Make the left flank of a toy car, which is also the outer cover of a robot's shin. It carries two wheels 50 mm apart, each 19 mm across and 6 wide with a 4.7 mm bore, kept by a shouldered 2 mm screw. Let the upper axle be the datum as the robot stands, with y backward, z up, and x outward from the middle of the leg. The shin's outer face is at x 6.7, and the wheels' outer faces are at x 14.9. Two bosses on the shin stand out to x 9.1, at y −14, z −6.9 and at y −5.1, z −28.7. Each has a recess for a 4.2 mm boss, 0.8 deep, and a 2 × 6 mm screw from inside. The car's tail folds over the top end, above z 6.6. It is pushed along tables and dropped; 100,000 a year.

The flank is the most visible surface, so nothing may fasten through it. Two 4.2 mm bosses on its inside seat in the shin's recesses, and the screws come from behind.

It is an ABS shell, 1.4 mm thick, with a polished outside. The wheel wells are 20.8 mm across, which leaves 0.9 mm round each tyre, and their floors lie at x 8.2, 0.7 mm behind the wheel. The floors are 1.5 mm thick, and from each stands a stub 4.5 mm across on a 5.9 mm collar. The shouldered screw seats on the stub's end, so the wheel stays free however tight the screw is.

Wells, stubs and bosses all point outward or inward along the axles, so the mould opens in that one direction and needs no slides. Above z 6.6 the panel is cut back to the well's floor, to let the tail close over it. The mirror is moulded on, with rounded edges.

CAD program (CadQuery, mm):

```python
"""Side panel left. The upper axle, the brief's datum, lies at y 5.1, z -35.6 here; x and the directions are the brief's."""

import math
import cadquery as cq

WALL = 1.4
DRAFT = 1.0
CORE_DRAFT = 0.6  # bosses, ribs and bores
RELIEF = 0.35  # depth of windows, lamps and door seams
SEAM = 0.45
LEAD = 0.3  # lead-in chamfer of pegs and sockets
SHORT = 6.0
PILOT_D, PILOT_L = 1.5, 5.4  # at the mouth
WELL_FLOOR = 1.2
BOSS_D = 4.2
STEP_L = 1.5
STEP_PILOT_D = 1.6
WHEEL_W = 6.0
COLLAR_D = 5.9
STUB_D = 4.5
HUB_RECESS = 1.7
END_PLAY = 0.15  # each way
ARCH_D = 20.6
SCREW_SINK = HUB_RECESS - END_PLAY  # the underside of the screw's head, below the wheel's face
SHIN_HALF = 6.7
PANEL_SCREWS = [(-8.9, -42.5), (0, -64.3)]
PANEL_SEAT = 7.1
LEG_WHEEL_X, KNEE_AXLE, ANKLE_AXLE = 14.9, (5.1, -35.6), (5.1, -85.6)
PANEL_INNER = SHIN_HALF
PANEL_SKIN = [
    (-97, (13, 14), (14, 6, 1), (14.4, 3.5, 1), (14.6, -2, 2), (13.8, -5.8, 0.8), (12.2, -8.8, 0.6), (8.6, -11.8, 1), (2, -15.5)),
    (-82, (13.6, 14), (14.4, 6, 1), (15, 3.5, 1), (15.4, -3, 2), (14.6, -8.2, 0.8), (12.7, -11.2, 0.6), (8.6, -14.8, 1), (2, -19)),
    (-70, (14.6, 14), (15, 6, 1), (14.4, 3.5, 1), (15.3, -3, 2), (14.6, -10, 0.8), (12.6, -12.6, 0.6), (8.2, -18.2, 1), (2, -25)),
    (-55, (14.6, 14), (15, 6, 1), (14.4, 3.5, 1), (15.3, -3, 2), (14.6, -11.3, 0.8), (12.4, -14, 0.6), (8.2, -21, 1), (2, -26.4)),
    (-43, (14, 14), (14.8, 6, 1), (15, 3.5, 1), (15.5, -3, 2), (14.6, -12, 0.8), (12.2, -15.3, 0.6), (8.2, -21.8, 1), (2, -24.6)),
    (-26, (13.4, 14), (14.2, 6, 1), (14.6, 3.5, 1), (15, -3, 2), (14.1, -9.4, 0.8), (12, -12.8, 0.6), (8.2, -16, 1), (2, -18)),
    (-16, (12, 14), (12.8, 6, 1), (13.2, 3.5, 1), (13.4, -2, 2), (12.6, -7, 0.8), (11.2, -9.6, 0.6), (8, -12.4, 1), (2, -14))]
SKIN_STEPS = 8  # loft sections to a span, closer together at its ends
PANEL_OUTLINE = [(-26, -21), (-11.4, -19, 1), (-6.4, -23.2, 1), (7, -23.4, 1.5), (8.8, -30), (8.8, -88), (6, -91, 3), (-3.4, -91.2), (-8.4, -92, 0.8), (-9.6, -85), (-11.6, -80), (-13.6, -75, 3), (-15.8, -70.4, 6), (-19.4, -62, 20), (-21, -52, 20), (-20.6, -44.6), (-26, -43.2)]
PANEL_WINDOWS = [[(-16.2, -38.4, 0.2), (-14.6, -51.4, 0.3), (-22.4, -51), (-21.6, -44.9)], [(-14.5, -52.2, 0.3), (-13, -69.4, 0.4), (-18.8, -70), (-22.4, -60), (-22.4, -51.8)]]
PANEL_SEAMS = [[(-12.6, -52), (-7, -50.6), (4.8, -52), (4.8, -73.6)], [(-13, -78.6), (-5.6, -78.2)]]


def outline(h, corners):
    """A wire across the x axis at h: a polygon whose corners (y, z, radius) are rounded."""
    points = [cq.Vector(c[0], c[1]) for c in corners]
    count = len(points)
    ways = [(points[(k + 1) % count] - p).normalized() for k, p in enumerate(points)]
    reach = [(c[2] if len(c) > 2 else 0) * math.tan(ways[k - 1].getAngle(ways[k]) / 2) for k, c in enumerate(corners)]
    start = points[0] + ways[0] * reach[0]
    path = cq.Workplane("YZ", origin=(h, 0, 0)).moveTo(start.x, start.y)
    for k in [*range(1, count), 0]:
        before = points[k] - ways[k - 1] * reach[k]
        path = path.lineTo(before.x, before.y)
        if reach[k]:
            path = path.tangentArcPoint(points[k] + ways[k] * reach[k], relative=False)
    return path.close()


def inset(corners, by):
    """The polygon moved inward by one distance, or by one for each side."""
    count = len(corners)
    by = by if isinstance(by, list) else [by] * count
    hand = math.copysign(1, sum(a[0] * b[1] - b[0] * a[1] for a, b in zip(corners, corners[1:] + corners[:1])))
    normals = [cq.Vector(a[1] - b[1], b[0] - a[0]).normalized() * hand for a, b in zip(corners, corners[1:] + corners[:1])]
    moved = []
    for k, c in enumerate(corners):
        before, after = normals[k - 1], normals[k]
        bend = before.cross(after).z
        shift = (before + after) * ((by[k - 1] + by[k]) / 2 / (1 + before.dot(after)))
        shift = shift + (after - before) * ((by[k] - by[k - 1]) / 2 / max(1 - before.dot(after), 0.3))
        radius = [max(c[2] - math.copysign(by[k], bend * hand), 0.3)] if len(c) > 2 else []
        moved.append((c[0] + shift.x, c[1] + shift.y, *radius))
    return moved


def box(u0, u1, v0, v1, radius=0):
    rounding = (radius,) if radius else ()
    return [(u, v, *rounding) for u, v in ((u0, v0), (u1, v0), (u1, v1), (u0, v1))]


def strip(path, width=SEAM):
    """The outline of a narrow groove along a path."""
    points = [cq.Vector(*p) for p in path]
    ways = [(b - a).normalized() for a, b in zip(points, points[1:])]
    ways = [ways[0], *ways]
    sides = [(a + b).cross(cq.Vector(0, 0, width / 2)) * (1 / (1 + a.dot(b))) for a, b in zip(ways, ways[1:] + ways[-1:])]
    around = [p + s for p, s in zip(points, sides)] + [p - s for p, s in zip(points[::-1], sides[::-1])]
    return [(p.x, p.y) for p in around]


def pad(corners, start, end, draft=DRAFT):
    """Extrudes an outline along x from start to end; it narrows by the draft."""
    if not draft:
        return outline(start, corners).extrude(end - start)
    far = inset(corners, abs(end - start) * math.tan(math.radians(draft)))
    return cq.Workplane(obj=cq.Solid.makeLoft([outline(start, corners).val(), outline(end, far).val()], True))


def turned(at, steps):
    """Revolves the steps (x, diameter) about the axis along x through at."""
    plane = cq.Plane((0, *at), (1, 0, 0), (0, -math.sin(0.4), math.cos(0.4)))
    profile = [(steps[0][0], 0), *((h, d / 2) for h, d in steps), (steps[-1][0], 0)]
    return cq.Workplane(plane).polyline(profile).close().revolve(360, (0, 0, 0), (1, 0, 0))


def bore(at, start, end, d, draft=0, lead=0):
    """A round tool of diameter d at start, which narrows by the draft; lead chamfers the mouth."""
    way = math.copysign(1, end - start)
    mouth = [(start - way * 0.05, d + 2 * lead + 0.1), (start + way * lead, d)] if lead else [(start, d)]
    return turned(at, [*mouth, (end, d - 2 * abs(end - start) * math.tan(math.radians(draft)))])


def pilot(at, mouth, way, depth=PILOT_L):
    return bore(at, mouth, mouth + way * depth, PILOT_D, CORE_DRAFT, LEAD)


def step_pilot(at, mouth, way):
    """The pilot of a shouldered screw."""
    return bore(at, mouth, mouth + way * (SHORT - STEP_L + 0.7), STEP_PILOT_D, 0.5, 0.15)


def axle_stub(at, root, shoulder, end):
    """The stub of a wheel. The screw's shoulder seats on its end, so the wheel stays free."""
    return turned(at, [(root, COLLAR_D), (shoulder, COLLAR_D - 0.1), (shoulder, STUB_D), (end - LEAD, STUB_D - 0.05), (end, STUB_D - 0.05 - 2 * LEAD)])


def eased(rows):
    """Bezier control rows along a skin, three to a span, on curves through the given rows that never overshoot them."""
    flat = [[r[0], *(n for c in r[1:] for n in (*c, 0)[:3])] for r in rows]
    rates = [[(v - u) / (b[0] - a[0]) for u, v in zip(a, b)] for a, b in zip(flat, flat[1:])]
    inner = [[2 * p * q / (p + q) if p * q > 0 else 0 for p, q in zip(a, b)] for a, b in zip(rates, rates[1:])]
    ends = [[1.4 * r - 0.4 * s for r, s in zip(rates[k], inner[k])] for k in (0, -1)]
    slopes, controls = [ends[0], *inner, ends[1]], [flat[0]]
    for a, b, p, q in zip(flat, flat[1:], slopes, slopes[1:]):
        third = (b[0] - a[0]) / 3
        controls += [[u + third * s for u, s in zip(a, p)], [v - third * s for v, s in zip(b, q)], b]
    return [(r[0], [tuple(r[j:j + 3]) for j in range(1, len(r), 3)]) for r in controls]


def section(rows, t):
    """The closed wire at t (0 to 1) of a span with four control rows."""
    weights = ((1 - t) ** 3, 3 * t * (1 - t) ** 2, 3 * t ** 2 * (1 - t), t ** 3)
    edges = []
    for curves in zip(*rows):
        poles = [sum((p * w for p, w in zip(column, weights)), cq.Vector(0, 0, 0)) for column in zip(*curves)]
        edges.append(cq.Edge.makeBezier(poles))
    return cq.Wire.assembleEdges(edges)


def panel_skin(depth=0.0):
    """The panel's body, lofted through its rows, depth below its surface."""
    stations = [(h, [*corners, (0, corners[-1][1], 0), (0, corners[0][1], 0)]) for h, corners in eased(PANEL_SKIN)]
    controls = []
    for k, (h, corners) in enumerate(stations):
        (h0, before), (h1, after) = stations[max(k - 1, 0)], stations[min(k + 1, len(stations) - 1)]
        count, depths = len(corners), []
        for i in range(count):
            j = (i + 1) % count
            side = cq.Vector(corners[j][0] - corners[i][0], corners[j][1] - corners[i][1]).normalized()
            drift = cq.Vector(*(after[i][n] + after[j][n] - before[i][n] - before[j][n] for n in (0, 1))) * (1 / (2 * (h1 - h0)))
            depths.append(depth * math.hypot(1, side.cross(drift).z))
        points = [cq.Vector(c[0], c[1], h) for c in inset(corners, depths)]
        ways = [points[(i + 1) % count] - points[i] for i in range(count)]
        blends = [min(c[2], 0.45 * ways[i - 1].Length, 0.45 * ways[i].Length) for i, c in enumerate(corners)]
        curves = []
        for i, p in enumerate(points):
            into, out, j = ways[i - 1].normalized(), ways[i].normalized(), (i + 1) % count
            if blends[i]:
                curves.append([p - into * blends[i], p, p + out * blends[i]])
            curves.append([p + out * blends[i], points[j] - out * blends[j]])
        controls.append(curves)

    steps = [(1 - math.cos(math.pi * n / SKIN_STEPS)) / 2 for n in range(SKIN_STEPS + 1)]
    faces = [cq.Face.makeFromWires(section(controls[:4], 0)), cq.Face.makeFromWires(section(controls[-4:], 1))]
    for k in range(0, len(controls) - 1, 3):
        span = cq.Solid.makeLoft([section(controls[k:k + 4], t) for t in steps])
        faces += [f for f in span.Faces() if f.geomType() != "PLANE"]
    return cq.Workplane(obj=cq.Solid.makeSolid(cq.Shell.makeShell(faces)))


floor = LEG_WHEEL_X - WHEEL_W - 0.7

room = panel_skin(WALL)
for at in (KNEE_AXLE, ANKLE_AXLE):  # wheel wells
    room = room.cut(turned(at, [(PANEL_INNER - 1, ARCH_D + 2.4), (18, ARCH_D + 2.8)]))
room = room.cut(pad(box(7.4, 12, -80, -40), PANEL_INNER - 1, 18, -DRAFT))  # sill
for at in PANEL_SCREWS:
    room = room.cut(bore(at, PANEL_SEAT + WELL_FLOOR, 18, BOSS_D - 0.02, -CORE_DRAFT))

# windows and door seams, sunk into the skin
marks = cq.Workplane()
for corners in [*PANEL_WINDOWS, *map(strip, PANEL_SEAMS)]:
    marks = marks.add(pad(corners, 6, 18, 0))
marks = marks.combine().cut(panel_skin(RELIEF))

panel = panel_skin().cut(marks)
panel = panel.union(pad(box(-13.7, -10.4, -74.2, -71.5, 1.1), 10, 16.8, 1.5).faces(">X").edges().fillet(0.7))  # mirror
panel = panel.intersect(pad(PANEL_OUTLINE, PANEL_INNER, 18))
panel = panel.cut(room)
shoulder, end = (LEG_WHEEL_X - h for h in (WHEEL_W + END_PLAY, SCREW_SINK + STEP_L))
for at in (KNEE_AXLE, ANKLE_AXLE):
    panel = panel.cut(bore(at, 18, floor, ARCH_D + 0.2, DRAFT))
    panel = panel.union(axle_stub(at, floor - 0.5, shoulder, end))
    panel = panel.cut(step_pilot(at, end, -1))
panel = panel.cut(pad([(-8, -29), (-9.6, -15), (12, -15), (12, -29)], 18, floor + 0.05))  # the tail flap closes here
for at in PANEL_SCREWS:
    panel = panel.cut(pilot(at, PANEL_SEAT + WELL_FLOOR, 1))
panel = panel.union(pad(box(-9.8, -8.8, -56.4, -52.6, 0.45), 14, 15.4, 0))  # door handle

result = panel
```
